An alignment table turns on four crossed roller rings. This post holds one ring's inner half on a flat steel bar; 800 are needed yearly.
- Datum: the bar's top, Z up. The bar has a 6.00 mm hole, with a rail across its lower end at Z −4.
- An M2 screw comes up through the rail to Z −1.5 and must draw the post down.
- Ring: bore 10, 5 high, underside at Z 4.3, inner ring's shoulder diameter 12.5. A loose levelling washer, bore 10.1 and about 1.5 thick, lies under it.
- A cap clamps the ring from above, with an M3 screw whose tip reaches Z 3.5. The cap has a 7.96 mm spigot that reaches 2.1 below the ring's top.
- The table, with all four rings, must go on and off by hand.
- Radial load 170 N in a jam.

It is a round part with two fits on one axis, so I turn it from C45 and grind the journal and the spigot.

The spigot is 6.02, a press fit in the bar, and 3.5 long. That stops 0.5 short of the rail, so the M2 screw pulls on the flange and not on the rail. It can't draw this fit home by itself: 0.02 of interference takes 1 kN or more, and an M2 screw of class 8.8 gives about 0.9. So the post is pressed home before the rail goes on, and the screw then keeps the flange down. The flange is 12.5 across and 2.8 high, and the washer brings the ring to 4.3.

The journal is 9.98, so the ring slides on by hand and the cap's clamping holds it. Its last 1.2 mm tapers by 0.45 a side to lead the ring on. It ends 0.4 below the ring's top, so the cap bears on the ring and not on the post. An 8 mm recess, 2 deep, centres the cap.

In a jam, 170 N at the ring's middle, 6.8 above the bar, gives 1.16 N m. The drilled spigot would see about 55 MPa if it took all of it.

The part in CadQuery (millimetres):

```python
"""Pivot post. The shoulder that sits on the bar lies on z = 0. The rail's middle screw keeps the spigot down."""

import cadquery as cq

LEAD_IN = 0.3  # chamfer of bores and spigots
PRESS = 0.02  # interference of dowels and posts
NIP = 0.2  # gap under a cover or retainer, so that its screws clamp the bearing
SLOT_DEPTH = 0.5  # shoulders that square up rails and carriages
PITCH = {1.6: 0.35, 2: 0.4, 2.5: 0.45, 3: 0.5, 4: 0.7}
LIGHT = {"height": 8}
SADDLE_Z = 22  # underside of the saddle that carries the rail's carriage
SADDLE_T = 4.7
UPPER_RAIL_Z = SADDLE_Z + SADDLE_T - SLOT_DEPTH + LIGHT["height"]
BAR_Z = UPPER_RAIL_Z - SLOT_DEPTH
BAR_T = 4.5
TABLE_T = 8
HEIGHT = 50
TABLE_Z = HEIGHT - TABLE_T
RING_BORE = 10
RING_B = 5
RING_INNER_SHOULDER = 12.5
RETAINER_SPIGOT = 0.7
RETAINER_Z = TABLE_Z - NIP
RING_Z = RETAINER_Z + RETAINER_SPIGOT
WASHER_T = 1.5
POST_Z = BAR_Z + BAR_T
POST_SPIGOT_D, POST_SPIGOT_L = 6, 3.5
POST_SLIP, POST_TAPER, POST_TAPER_L = 0.02, 0.45, 1.2  # the ring slides on and off by hand; the cap's clamping holds it
POST_SHOULDER = RING_Z - WASHER_T - POST_Z
POST_H = POST_SHOULDER + WASHER_T + RING_B - 0.4  # short of the ring's top, so that the cap clamps the ring
POST_RECESS_D, POST_RECESS, POST_M3, POST_M2 = 8, 2, 4.3, 3.8


def blind_thread(part, d, depth):
    """A tapped hole, with its core drilled two pitches deeper."""
    part = part.faces(">Z").workplane(origin=(0, 0, 0)).hole(d, depth)
    return part.faces(">Z").workplane(origin=(0, 0, 0)).hole(d - PITCH[d], depth + 2 * PITCH[d])


def seat(part, d, depth):
    """A bore with its lead-in."""
    part = part.faces(">Z").workplane(origin=(0, 0, 0)).hole(d, depth)
    return part.faces(">Z").edges(cq.selectors.RadiusNthSelector(0)).chamfer(LEAD_IN)


spigot, flange, journal = (POST_SPIGOT_D + PRESS) / 2, RING_INNER_SHOULDER / 2, (RING_BORE - POST_SLIP) / 2
post = (
    cq.Workplane("XZ")
    .polyline([(0, -POST_SPIGOT_L), (spigot - LEAD_IN, -POST_SPIGOT_L), (spigot, LEAD_IN - POST_SPIGOT_L), (spigot, 0), (flange, 0), (flange, POST_SHOULDER),
               (journal, POST_SHOULDER), (journal, POST_H - POST_TAPER_L), (journal - POST_TAPER, POST_H), (0, POST_H)])
    .close()
    .revolve(360, (0, 0, 0), (0, 1, 0))
)
post = seat(post, POST_RECESS_D, POST_RECESS)
post = blind_thread(post, 3, POST_RECESS + POST_M3)
post = post.faces(">Z").workplane(origin=(0, 0, 0)).hole(2 - PITCH[2])
post = post.faces("<Z").workplane(origin=(0, 0, 0)).hole(2, POST_M2)

result = post
```
